Each tilt cylinder of a tiltrotator takes both its hoses at the closed upper end. This part joins hoses, cylinder and the pipe to the rod side.

Datum: the flat on the cylinder's end, 34 mm high along the barrel; x points out from it, y across, z up from its lower edge.

- Cap-side oilway: 6 mm, in the flat at y 0, z 19.
- Rod-side pipe: 10 mm outside, coming up parallel to the barrel at x 28, y 0.
- Two hose burst valves, G 1/4 with 19 mm hexagons, also from below, one on each side of the pipe.
- 25 MPa, with peaks of 30; about 20 l/min.
- Nothing may stand above the cylinder's end, 34 mm up.
- Leak-free for life, outdoors. The same part serves both cylinders.

Four connections have to meet in a small space, so I use a solid block of S355, 40 × 70 × 30 mm, milled on six sides and drilled. It can be welded to the cylinder and to the pipe.

The ports lie 23 mm either side of the pipe, which leaves about 7 mm between a hexagon's corner and the pipe. The pipe enters a socket 8 mm deep.

Straight drillings cannot join the ports directly. One 5 mm cross-drilling links one port to the pipe. Two more lead from the other port round to the cap-side oilway, clear of the pipe's way. Each of the three mouths is tapped M6 for a plug. At 20 l/min the oil runs at 17 m/s in them, which is fast, but the ways are short. At least 5 mm of steel stays around each port thread.

The model, in build123d:

```python
"""Port block.

x counts from the barrel's axis and z from the cylinder's trunnions: the flat lies at x 28, its lower edge at z 411, and the block begins 1 mm above that edge.
"""

from typing import NamedTuple
from build123d import *

DRILL_POINT = 0.18  # by diameter
OILWAY = 6
G14, G38, G12 = 13.16, 16.66, 20.96
PIPE_PITCH, TAP_DRILL, STUD_L = {G14: 1.337, G38: 1.337, G12: 1.814}, {G14: 11.8, G38: 15.25, G12: 19}, {G14: 12, G38: 12, G12: 14}
PIPE_D = 10
PIPE_X = 56
PORT_BLOCK_X, PORT_BLOCK_Z, PORT_BLOCK, PORT_PITCH = 28, 412, (40, 70, 30), 23
UP = (0, 0, 1)
FRONT = (1, 0, 0)
BACK = (-1, 0, 0)
FAR = (0, 1, 0)
NEAR = (0, -1, 0)
SIDES = (-1, 1)  # near, far; or rear, front
COARSE = {3: 0.5, 4: 0.7, 5: 0.8, 6: 1, 8: 1.25, 10: 1.5, 12: 1.75, 16: 2, 24: 3}


class Bore(NamedTuple):
    """A hole from its mouth along way. kind: blind, through, flat (counterbore) or fit (reamed); pitch: it is tapped; sink: it is countersunk so wide."""
    at: tuple
    way: tuple
    d: float
    depth: float
    kind: str = "blind"
    pitch: float = 0
    sink: float = 0

    @property
    def drill_d(self):
        return TAP_DRILL.get(self.d, round(self.d - self.pitch + 0.001, 1)) if self.pitch else self.d

    @property
    def drill_depth(self):
        return self.depth + (2 * self.pitch if self.kind == "blind" else 0)


def tapped(at, way, d, depth, kind="blind", pitch=0):
    return Bore(at, way, d, depth, kind, pitch or COARSE[d])


def port(at, way, depth, d=OILWAY, size=G14, aside=(0, 0, 0)):
    """A port and the oilway behind it, which may lie aside of its axis."""
    return [tapped(at, way, size, STUD_L[size] + 2, pitch=PIPE_PITCH[size]), Bore(tuple(Vector(at) + aside), way, d, depth)]


def drill(holes, points=False):
    """points: blind and reamed holes end in the cone of a 140 degree drill."""
    cuts = [Solid.make_cylinder(d / 2, depth, Plane(h.at, z_dir=h.way)) for h in holes for d, depth in {(h.d, h.depth), (h.drill_d, h.drill_depth)}]
    tips = [Solid.make_cone(h.drill_d / 2, 0, DRILL_POINT * h.drill_d, Plane(h.at, z_dir=h.way).offset(h.drill_depth)) for h in holes if points and h.kind in ("blind", "fit")]
    sinks = [Solid.make_cone(h.sink / 2, 0, h.sink / 2, Plane(h.at, z_dir=h.way)) for h in holes if h.sink]
    add(cuts + tips + sinks, mode=Mode.SUBTRACT)


def block(x0, x1, y0, y1, z0, z1, mode=Mode.ADD):
    with Locations(((x0 + x1) / 2, (y0 + y1) / 2, (z0 + z1) / 2)):
        Box(abs(x1 - x0), abs(y1 - y0), abs(z1 - z0), mode=mode)


CAP_WAY_Z, PORT_WAY_Z = PORT_BLOCK_Z + 18, PORT_BLOCK_Z + 21
PORT_BLOCK_PLUGS = [((PIPE_X - 18, -PORT_BLOCK[1] / 2, (CAP_WAY_Z + PORT_WAY_Z) / 2), FAR), ((PIPE_X, PORT_BLOCK[1] / 2, PORT_WAY_Z), NEAR), ((PORT_BLOCK_X + PORT_BLOCK[0], -PORT_PITCH, PORT_WAY_Z), BACK)]
PORT_BLOCK_HOLES = [
    *[h for s in SIDES for h in port((PIPE_X, s * PORT_PITCH, PORT_BLOCK_Z), UP, 23)],
    Bore((PIPE_X, 0, PORT_BLOCK_Z), UP, PIPE_D + 0.2, 8, "flat"), Bore((PIPE_X, 0, PORT_BLOCK_Z), UP, OILWAY, 23),
    Bore((PORT_BLOCK_X, 0, CAP_WAY_Z), FRONT, OILWAY, 12),
    *[h for plug, depth in zip(PORT_BLOCK_PLUGS, [PORT_BLOCK[1] / 2] * 2 + [PORT_BLOCK[0] - 8]) for h in (tapped(*plug, 6, 6.5), Bore(*plug, 5, depth))]]


def make_port_block():
    with BuildPart() as piece:
        block(PORT_BLOCK_X, PORT_BLOCK_X + PORT_BLOCK[0], -PORT_BLOCK[1] / 2, PORT_BLOCK[1] / 2, PORT_BLOCK_Z, PORT_BLOCK_Z + PORT_BLOCK[2])
        drill(PORT_BLOCK_HOLES, points=True)
    return piece.part


result = make_port_block() if callable(make_port_block) else make_port_block
```
